Closes either side of a floor-standing workstation case; 2,000 a year. It must come off without tools, at a pull of 60 N or less, yet stay on through a knock.

In mm, from the rear wall's outer face, the underside (z) and the frame's side plane:
- The panel's outer face lies 8 outside the side plane.
- Four 10 N spring clips in the frame take ball studs: 28.5 and 513.9 forward, at z 7 and 576.6.
- The front panel's back is 544.8 forward. The rear edge swings out first, so leave room there.
- The top panel's underside is at z 586.
- Rails at z 0 reach out under the panel and can carry it.
- On the left, the card holders' screw heads stand 6.1 outside the side plane, anywhere from 347 to 424 forward and from z 209 to 543.
- The rear wall has M3 threads 8 inside the side plane, at z 126.8 and 456.8. The screws in them must also earth the panel.
- No air passes through.

Four clips at 10 N make a 40 N pull, inside the 60 asked, but a knock could beat them. So the panel also has two ears that lie behind the rear wall and carry captive thumb screws for its threads. Each ear is 24 high, with a 5.6 hole for a clinched screw retainer.

I use 1.2 mm galvanised steel DX51D, with all four edges bent in by 7.5. The edges stiffen the large flat face and stop 0.5 short of the frame, so the studs' shoulders set the position, not the edges. Inside, the flat face clears the screw heads on the left by 0.7, so it can take no ribs pressed inwards where these may sit, with the panel either way up.

The panel is 583.6 high and stands on the rails, which spares the clips its weight. Its front edge leaves 4 mm to the front panel, for the swing.

The ears sit evenly about mid-height, so turning the panel over fits it to the other side and one piece does for both.

Four 4.4 holes take self-clinching ball studs. Punched, bent, edges broken by 0.2, powder-coated with all six holes masked, so that the studs and retainers bite bare metal and the retainers' screws earth the panel.

CAD program (CadQuery, mm):

```python
"""Side panel. Fits either side; its outer face lies on x = 0. Two ears lie behind the rear wall.

Drawn as the left panel: +x points into the case and -y to its front. y = 0 lies 273.8 forward of
the rear wall's outer face, and z = 0 is the panel's mid-height, 291.8 above the underside.
"""

import cadquery as cq

DEPTH, HEIGHT = 550, 590
PLATE = 4
SEAM = 0.5
SHEET = 1.2  # steel, bent to an inside radius of one thickness
RIM_LINE = 7
CORNER = 3  # flanges stop this short of a corner
SIDE_DEPTH = 8  # side panels
STAND_OFF = 2 * SHEET  # a mesh and its fan bracket lie between the frame and an aluminium panel
FRONT, REAR = -DEPTH / 2 + PLATE + STAND_OFF, DEPTH / 2 - SHEET
TOP = HEIGHT - PLATE - STAND_OFF
MID = TOP / 2
GUSSET_HOLES = (18, 28.5)
SHEET_BREAK = 0.2  # the punch's roll-over on one face, and the burr brushed off the other
BALL_HOLE = 4.4
SIDE_NOSE = -DEPTH / 2 + PLATE + 4  # room for the front edge as the rear swings out
EAR_L = 24
EAR_W = 24
EAR_R = 5
EAR_Z = 165
EAR_SCREW = 16
RETAINER_HOLE = 5.6

tail, edge = DEPTH / 2, SIDE_DEPTH - SEAM
middle, reach = (tail + SIDE_NOSE) / 2, (tail - SIDE_NOSE) / 2
CATCHES = [(y, z) for y in (FRONT + GUSSET_HOLES[1], REAR - GUSSET_HOLES[1]) for z in (RIM_LINE - MID, MID - RIM_LINE)]


def folded(axis, half_width, start, end, t=SHEET, r=SHEET):
    """Sheet bent to a channel, open towards +x, from start to end along axis."""
    plane, origin = {"Y": ("XZ", (0, end, 0)), "Z": ("XY", (0, middle, start))}[axis]
    w = half_width
    return (
        cq.Workplane(plane, origin=origin)
        .polyline([(edge, w), (0, w), (0, -w), (edge, -w), (edge, t - w), (t, t - w), (t, w - t), (edge, w - t)])
        .close()
        .extrude(end - start)
        .edges("|" + axis).edges(">>X[1]").fillet(r)
        .edges("|" + axis).edges("<X").fillet(r + t)
    )


def on_outline(side):
    """True for the cut edges of the sheet's faces, but not for bend lines, edges across the sheet or holes."""
    bend_line = side.geomType() == "LINE" and side.Length() > DEPTH / 2 and side.Center().x < edge / 2
    across = abs(side.Length() - SHEET) < 1e-3
    return not (bend_line or across or side.IsClosed())


ears = (
    cq.Workplane("XZ", origin=(0, tail, 0))
    .pushPoints([((edge + EAR_L) / 2, -EAR_Z), ((edge + EAR_L) / 2, EAR_Z)])
    .rect(EAR_L - edge, EAR_W)
    .extrude(SHEET)
    .edges("|Y and >X")
    .fillet(EAR_R)
)
catch_holes = cq.Workplane("YZ").pushPoints(CATCHES).circle(BALL_HOLE / 2).extrude(3.5 * SHEET)
ear_holes = (
    cq.Workplane("XZ", origin=(0, tail, 0))
    .pushPoints([(EAR_SCREW, -EAR_Z), (EAR_SCREW, EAR_Z)])
    .circle(RETAINER_HOLE / 2)
    .extrude(3.5 * SHEET)
)

panel = (
    folded("Y", MID, SIDE_NOSE + CORNER, tail - CORNER)
    .union(folded("Z", reach, CORNER - MID, MID - CORNER))
    .union(ears)
    .cut(catch_holes)
    .cut(ear_holes)
)

result = panel.edges().filter(on_outline).chamfer(SHEET_BREAK)
```
